- One of twelve coils round the teeth of a servo motor's stator; 60,000 a year.
- Electrical: 630 ampere-turns at 18 A peak; 6 A continuous. Four coils in series form a phase, and two phases in series may have at most 1.3 ohm cold.
- Tooth: 11 wide, stack 63 long. The slots run from radius 38.8 to 54.25, open to the bore through a mouth 3 wide, and are lined 0.5 thick; the liners stand 3 out at each end.
- Over each end of the tooth lies a half-round saddle of radius 5.5, starting 3 from the stack.
- Ends: two solder pins of 1.3 diameter at the rear. One is at radius 39.1 on the tooth's centreline, the other 56 out along it and 8.65 to the right, seen from the rear with the motor's axis below. They stand in posts that end 11.5 behind the stack; a circuit board lies 14.5 behind it.
- An insulating web up to 1.2 thick stands in the middle of each slot, between this coil and its neighbour.
- Winding temperature about 126 °C.

630 ampere-turns at 18 A means 35 turns. I use enamelled copper of 1 mm, 1.08 over the enamel, laid directly on the tooth by a needle, so no joint lies inside the coil.

The mean turn is about 187 mm, so a coil takes 6.5 m of wire. Eight coils in series give 52 m x 0.0172 / 0.785 = 1.14 ohm, inside the limit.

The layers have 11, 9, 9 and 6 turns. The slot narrows toward the bore, and this lay leaves a lane of 3.6 mm between neighbouring coils. A needle of 2.5 mm passes there during winding, and the web stands there afterwards.

The wire steps to its next lane at the rear and to its next layer at the front. Half-round end turns follow the saddles without a sharp bend. Start and finish are hooked half round their pins, which holds them for soldering.

The model, in build123d:

```python
"""Stator coil. Z runs along the motor's axis to the rear, from the middle of the stack."""

import math
from build123d import *

SHEET_T = 0.5
SHEETS = 126
STACK_L = SHEET_T * SHEETS
TOOTH_W = 11
LINER_T = 0.5
CUFF = 3  # IEC 60664 asks 2.5 of creepage from the wire to the iron
LINER_L = STACK_L + 2 * CUFF
POST_H = 11.5
WIRE_D = 1.08
WIRE_PITCH, FIRST_LANE, TAIL_R = 1.1, 41.4, 1.5
LAYER_TURNS = (11, 9, 9, 6)  # the lay leaves 3.6 between neighbouring coils for a needle of 2.5
TERMINAL_D = 1.3
START_TERMINAL = 39.1
FINISH_TERMINAL = 56
HOOK_R = (TERMINAL_D + WIRE_D) / 2


def coil_legs():
    """Where each straight leg of a coil lies (along the tooth, across it), in the order of winding.
    The wire changes its lane at the rear of the stack, and its layer at the front."""
    legs, lane, across = [], FIRST_LANE - WIRE_PITCH, TOOTH_W / 2 + LINER_T + WIRE_D / 2
    for layer, turns in enumerate(LAYER_TURNS):
        for turn in range(1, turns + 1):
            lane += WIRE_PITCH * (-1) ** layer
            legs.append((lane, across))
            across += WIRE_PITCH * (turn == turns and layer < len(LAYER_TURNS) - 1)
            legs.append((lane, -across))
    return legs


LEG_L = LINER_L - 2 * LINER_T
TERMINALS = [(START_TERMINAL, 0), (FINISH_TERMINAL, coil_legs()[-1][1] + HOOK_R)]


def coil_path():
    """From a hook round the inner terminal pin, turn by turn round a tooth that lies along X, to a hook round the outer pin."""
    legs, top, end = coil_legs(), STACK_L / 2 + POST_H + WIRE_D / 2, LEG_L / 2
    first, last = Vector(*legs[0], top), Vector(*legs[-1], top)
    inner, outer = [Vector(*point, top) for point in TERMINALS]
    reach = first - inner
    off_inner = inner + (reach.normalized() * HOOK_R).rotate(Axis.Z, -math.degrees(math.acos(HOOK_R / reach.length)))
    on_outer = outer - Vector(0, HOOK_R)
    with BuildLine() as wire:
        TangentArc(2 * inner - off_inner, off_inner, tangent=off_inner - first)
        FilletPolyline(off_inner, first, (*legs[0], -end), radius=TAIL_R)
        for k, (leg, following) in enumerate(zip(legs, legs[1:])):
            z = end if k % 2 else -end
            if k:
                Line((*leg, -z), (*leg, z))
            TangentArc((*leg, z), (*following, z), tangent=(0, 0, z))
        FilletPolyline((*legs[-1], -end), last, on_outer, radius=TAIL_R)
        TangentArc(on_outer, 2 * outer - on_outer, tangent=(1, 0, 0))
    return wire.wire()


path = coil_path()
with BuildPart() as part:
    with BuildSketch(Plane(path @ 0, z_dir=path % 0)):
        Circle(WIRE_D / 2)
    sweep(path=path)

result = part.part
```
